This plate closes the front of an electrolyser stack and is its negative pole, at 100 A. Millimetres from the pack's centre, x right, z up, seen from the front:

- Behind: plastic frame, 200 × 360, window 160 × 190. A nickel mesh there is joined to the plate.
- In front: 3 of rubber, then an earthed end plate up to z 225.
- (±65, −153): stubs, 24 diameter, pass forward. Their flanges, 42 with flats 37 apart above and below, 4 thick, end flush behind and mustn't turn.
- (±65, 153): rubber caps, 37.8 round, 43.6 across two side ears, 5 thick, squeezed 20%.
- Alignment bars, 8 diameter: (±65, −125), (−65, 125), (82, 125).
- M10 lug at (25, 244), pulled forward with 190 N. Keep 2.5 from end plate and M10 rods: (0, 204), (50, 204), x ±109.

Potassium hydroxide, 30% at 60 °C, fills the window. Twenty a year.

The plate gathers 100 A from the window, takes the cable's pull and holds four port pieces. 316L stands the warm lye and can be spot welded to the mesh; nickel would too, at several times the price. The plate is laser-cut from 10 mm stock, then drilled and milled.

The tab is part of the plate, so no extra joint carries the current. It is 20 mm wide, midway between the upper rods, 10 mm from each. The current is 100 / (20 × 10) = 0.5 A/mm². The pull bends it to 190 × 64 / (20 × 10² / 6) = 36.5 MPa. The rubber's thickness keeps it about 3 mm behind the end plate.

Four equal pockets, 43 × 37.2 mm and 4 mm deep, face the cells. The lower two take the flanges flush, with 0.1 mm at each flat, so they can't turn. The upper two squeeze the caps from 5 to 4 mm.

The model, in CadQuery:

```python
"""Front terminal plate. The negative pole, with both lye inlets.

Drawn lying down: x is right and y up from the pack's centre, seen from the front; z runs forward from the face toward the cells.
"""

import cadquery as cq

PORT_X, PORT_Z = 65, 153
ALIGN_X, ALIGN_Z, ALIGN_D = 65, 125, 8.5
KEY_BAR_X = 82  # the upper right bar stands off the pattern: no frame goes on upside down, and a plate only one way
PACK_W, PACK_H, PACK_R = 200, 360, 4
TERMINAL_T = 10
TAB_X, TAB_W, TAB_ROOT_R, TAB_HOLE_Z, TAB_HOLE = 25, 20, 3, 244, 10.5  # takes a cable lug M10
STUB_FLANGE_D, STUB_FLANGE_AF, STUB_FLANGE_T, STUB_HOLE = 42, 37, 4, 25
POCKET_W, POCKET_H, POCKET_R = STUB_FLANGE_D + 1, STUB_FLANGE_AF + 0.2, 10
INLETS = [(-PORT_X, -PORT_Z), (PORT_X, -PORT_Z)]  # catholyte, anolyte
OUTLETS = [(-PORT_X, PORT_Z), (PORT_X, PORT_Z)]  # hydrogen, oxygen
MANIFOLDS = INLETS + OUTLETS
ALIGNERS = [(-ALIGN_X, -ALIGN_Z), (-ALIGN_X, ALIGN_Z), (ALIGN_X, -ALIGN_Z), (KEY_BAR_X, ALIGN_Z)]

tab = (
    cq.Workplane("XY")
    .moveTo(TAB_X - TAB_W / 2, PACK_H / 2)
    .lineTo(TAB_X + TAB_W / 2, PACK_H / 2)
    .lineTo(TAB_X + TAB_W / 2, TAB_HOLE_Z)
    .threePointArc((TAB_X, TAB_HOLE_Z + TAB_W / 2), (TAB_X - TAB_W / 2, TAB_HOLE_Z))
    .close()
    .extrude(TERMINAL_T)
)
tab_root = cq.selectors.BoxSelector(
    (TAB_X - TAB_W / 2 - 1, PACK_H / 2 - 1, 0),
    (TAB_X + TAB_W / 2 + 1, PACK_H / 2 + 1, TERMINAL_T),
)

pockets = (
    cq.Workplane("XY")
    .pushPoints(MANIFOLDS)
    .rect(POCKET_W, POCKET_H)
    .extrude(STUB_FLANGE_T)
    .edges("|Z")
    .fillet(POCKET_R)
)

plate = (
    cq.Workplane("XY")
    .box(PACK_W, PACK_H, TERMINAL_T, centered=(True, True, False))
    .edges("|Z")
    .fillet(PACK_R)
    .union(tab)
    .edges("|Z")
    .edges(tab_root)
    .fillet(TAB_ROOT_R)
    .faces(">Z")
    .workplane(origin=(0, 0, 0))
    .pushPoints(INLETS)
    .hole(STUB_HOLE)
    .pushPoints(ALIGNERS)
    .hole(ALIGN_D)
    .pushPoints([(TAB_X, TAB_HOLE_Z)])
    .hole(TAB_HOLE)  # lug M10
    .cut(pockets)
)

result = plate
```
